Job: carry the spinning ring of an outrunner motor on its shaft. Take as datum the plane where the steel yoke's lower end rests.

The yoke has a 13.10 mm bore and is 14.2 mm outside. The shaft offers a 2.02 mm seat, with a 3 mm flange 1.5 mm below the datum. Twelve magnets, each 2.6 mm wide and 0.8 mm thick, stand inside the yoke at equal spacing, their lower ends 1.1 mm above the datum. They are bonded and need locating while the glue sets. Inside them the fixed windings come down to 0.3 mm above the datum, out to a radius of 4.9 mm. The stator is 11 mm across.

Torque peaks at 12 mN m. Unloaded, the bell reaches 91,000 rpm on a full battery, so it must run true and be light. The windings need cooling air through it. Yearly need: 80,000.

Running true matters most, so the shaft bore and the yoke's spigot are turned in one chucking, from 7075-T6 bar, which is light and strong enough to be pressed at both fits.

The disc is 0.8 mm thick and lies wholly below the datum, 0.3 mm clear of the windings. That is a short grip on a 2 mm shaft, so a 4.4 mm boss adds 0.7 mm and brings the cap down to the flange.

The spigot is 13.14 mm, 0.04 mm over the yoke's bore, and bored to 11.9 mm to clear the stator. It rises 1.1 mm to carry the magnets' ends. Above that, twelve pockets 2.66 mm wide are milled through its wall. The teeth left between them, 0.8 mm high, space the magnets, so gluing needs no separate comb.

Five curved windows, 2.4 mm wide, let air through the disc. The rim is flush with the yoke at 14.2 mm.

CAD program (build123d, mm):

```python
"""Bell cap. z = 0 is the motor's mounting face, 8.4 mm above the datum, where the yoke's lower end rests."""

from build123d import *

LEAD_IN = 0.3
BELL_D, YOKE_BORE, YOKE_TOP, YOKE_H = 14.2, 13.1, -3.1, 5.3
YOKE_END = YOKE_TOP - YOKE_H
MAGNETS = 12
MAGNET_W = 2.6
YOKE_GRIP = 0.04
COMB_H, POCKET_W = 0.8, MAGNET_W + 0.06  # twelve teeth on the cap's spigot space the magnets
CAP_SPIGOT_H, CAP_SPIGOT_BORE, CAP_T, CAP_BOSS_D, CAP_BOSS_H = 1.1, 11.9, 0.8, 4.4, 0.7
CAP_WINDOWS, CAP_WINDOW_R, CAP_WINDOW_W, CAP_WINDOW_ARC = 5, 4.2, 2.4, 24
CAP_END, CAP_CHAMFER, MAGNET_Z = YOKE_END - CAP_T - CAP_BOSS_H, 0.2, YOKE_END + CAP_SPIGOT_H
SEAT_D = 2


def half_section(points):
    """A face for revolving about z, through points (radius, z)."""
    return Plane.XZ * Face(Wire.make_polygon(points))


def cap_window():
    with BuildSketch() as window:
        with BuildLine(mode=Mode.PRIVATE) as middle:
            CenterArc((0, 0), CAP_WINDOW_R, -CAP_WINDOW_ARC / 2, CAP_WINDOW_ARC)
        SlotArc(middle.edge(), CAP_WINDOW_W)
    return window.face()


r, spigot, top, under = BELL_D / 2, (YOKE_BORE + YOKE_GRIP) / 2, MAGNET_Z + COMB_H, YOKE_END - CAP_T
window = cap_window()
with BuildPart() as cap:
    revolve(half_section([(SEAT_D / 2, CAP_END + CAP_CHAMFER), (SEAT_D / 2 + CAP_CHAMFER, CAP_END), (CAP_BOSS_D / 2, CAP_END), (CAP_BOSS_D / 2, under), (r - LEAD_IN, under), (r, under + LEAD_IN), (r, YOKE_END), (spigot, YOKE_END),
                          (spigot, top - LEAD_IN), (spigot - LEAD_IN, top), (CAP_SPIGOT_BORE / 2, top), (CAP_SPIGOT_BORE / 2, YOKE_END), (SEAT_D / 2, YOKE_END)]))
    with BuildSketch(Plane.XY.offset(under)), PolarLocations(0, CAP_WINDOWS):
        add(window)
    extrude(amount=CAP_T, mode=Mode.SUBTRACT)
    with BuildSketch(Plane.XY.offset(MAGNET_Z)), PolarLocations(CAP_SPIGOT_BORE / 2, MAGNETS):
        Rectangle(BELL_D - CAP_SPIGOT_BORE, POCKET_W)
    extrude(amount=COMB_H, mode=Mode.SUBTRACT)

result = cap.part
```
